The two halves of a ferrite core meet at mid-height. Besides the thin bond between their faces, we want the joint line of each outer leg tied across, front and rear, so that the halves cannot shift or buzz at 100 kHz.

Datum: the joint line on the core's front face, with x from the core's centre. The leg's face runs from x = 16.2 to 21.5 mm and is flat for 16 mm above and below the joint. Tape covers the leg's outer side but not this face. In front there is free air for 10 mm.

A 10 g shock on one 49 g half puts 4.8 N across the joint, shared by four ties. The core runs at about 90 °C and is baked after varnishing. We need 400,000 ties a year.

A drop of epoxy does this without any machining of the ferrite. It is dispensed as a paste that stands on a vertical face, and cures in the bake.

The drop is an oval 4.4 mm wide, which leaves about 0.45 mm of bare leg on either side, so it does not run over the edge. It is 6.4 mm high, with 3.2 mm on each half.

Its footprint is 22 mm², so 11 mm² grips each half. The weakest section is the drop itself, with about 7 mm² across the joint. Four drops sharing 4.8 N see 4.8 / 28 = 0.17 MPa, which is very little for epoxy. The drop stands 1.9 mm proud with a level crown, so there is a real section across the joint and not just a skin.

CAD program (OpenSCAD, mm):

```openscad
// Leg epoxy. The origin is on the joint line in the middle of the leg's face, at x = 18.85 from the core's centre;
// y runs up the leg and z out of its face.

$fn = 96;

LEG_DAB = [4.4, 6.4, 1.9];

wide = LEG_DAB[0];
high = LEG_DAB[1];
proud = LEG_DAB[2];

module half_ellipse() {
    intersection() {
        scale([wide / 2, high / 2]) circle(r = 1);
        translate([0, -high]) square([wide, 2 * high]);
    }
}

module drop() {
    intersection() {
        rotate([90, 0, 0]) rotate_extrude() half_ellipse();
        translate([-wide, -high, 0]) cube([2 * wide, 2 * high, proud]);  // a level crown
    }
}

drop();
```
